The tail of a small robot car rolls on a 10 mm nylon ball, and this part holds the ball so that it can turn any way. The ball must stay in when the car is lifted, yet go in by hand.

Heights are from the floor. Above the ball stands a brass stem on the same axis, a 5 mm hexagon. Its foot is at 10.05 mm, and a round waist, 3.2 mm thick, runs from 10.9 to 12.0 mm. Our part must be fixed to the stem for good and must not turn on it. The chassis plate is at 16.5 mm.

The ball carries up to 2 N and rolls in any direction on dusty indoor floors, at up to 0.8 m/s when the car turns on the spot. 10,000 a year.

The ball slides in its seat all the time, so the cup is acetal, which needs no oil that would gather dust. It is injection-moulded round the stem. Acetal fills the waist and can't pull off, and the hexagon below the waist keeps it from turning.

The seat has a radius of 5.1 mm for the 5 mm ball. The mouth is 9.7 mm wide, so the ball stretches it by 3% on its way in and then stays. The moulding core has the seat's full 10.2 mm and must come out through the same mouth. That stretches it by 5%, which acetal stands once, while warm. A small bevel at the mouth guides the ball.

The lower edge is 2.6 mm above the floor. The outside flares there from about 14 to 15.6 mm. At the top of the seat the core rests against the stem's foot while the plastic flows.

CAD program (FreeCAD, mm):

```python
"""Caster cup."""

import FreeCAD as App
import Part
from FreeCAD import Vector
from math import cos, pi, sin

HEX_AF = 5
RUN_PLAY = 0.2
BALL_D, CUP_D, CUP_LIP_D, CUP_FROM, CUP_TO, CUP_MOUTH = 10, 13.8, 15.6, 2.6, 12, 9.7
WAIST_D, WAIST_L, STEM_FOOT = 3.2, 1.1, BALL_D + 0.05  # the cup is moulded round a waist and a hexagon foot


def level(z):
    return Vector(0, 0, z)


def hex_bar(z0, z1):
    """A length of hexagon bar."""
    across = HEX_AF / 2 / cos(pi / 6)
    points = [Vector(across * cos(i * pi / 3), across * sin(i * pi / 3), z0) for i in range(6)]
    return Part.Face(Part.makePolygon(points + points[:1])).extrude(level(z1 - z0))


def make_caster_stem():
    """The end of the stem that sits in the cup."""
    foot = hex_bar(STEM_FOOT, CUP_TO - WAIST_L)
    waist = Part.makeCylinder(WAIST_D / 2, CUP_TO - STEM_FOOT, level(STEM_FOOT))
    return foot.fuse(waist)


seat = BALL_D / 2 + RUN_PLAY / 2
lip = CUP_FROM + 1

wall = Part.makeCone(CUP_D / 2 + 0.2, CUP_D / 2 - 0.2, CUP_TO - lip - 0.6, level(lip + 0.6))
wall = wall.makeFillet(2, [e for e in wall.Edges if e.CenterOfMass.z > CUP_TO - 0.01])
cup = wall.multiFuse([
    Part.makeCone(CUP_LIP_D / 2, CUP_LIP_D / 2 - 0.1, lip - CUP_FROM, level(CUP_FROM)),
    Part.makeCone(CUP_LIP_D / 2 - 0.1, CUP_D / 2 + 0.2, 0.6, level(lip)),
]).removeSplitter()

cup = cup.cut(Part.makeSphere(seat, level(BALL_D / 2 - RUN_PLAY / 2 + 0.02)))
cup = cup.cut(Part.makeCone(CUP_MOUTH / 2 + 0.3, CUP_MOUTH / 2, 0.4, level(CUP_FROM)))
cup = cup.cut(Part.makeCylinder(CUP_MOUTH / 2, BALL_D / 2 - CUP_FROM - 0.4, level(CUP_FROM + 0.4)))
cup = cup.cut(Part.makeCylinder((HEX_AF - 1) / 2, BALL_D, level(STEM_FOOT - BALL_D)))  # the core bears on the stem's foot here
cup = cup.cut(make_caster_stem())

result = cup.removeSplitter()
Part.show(result)
```
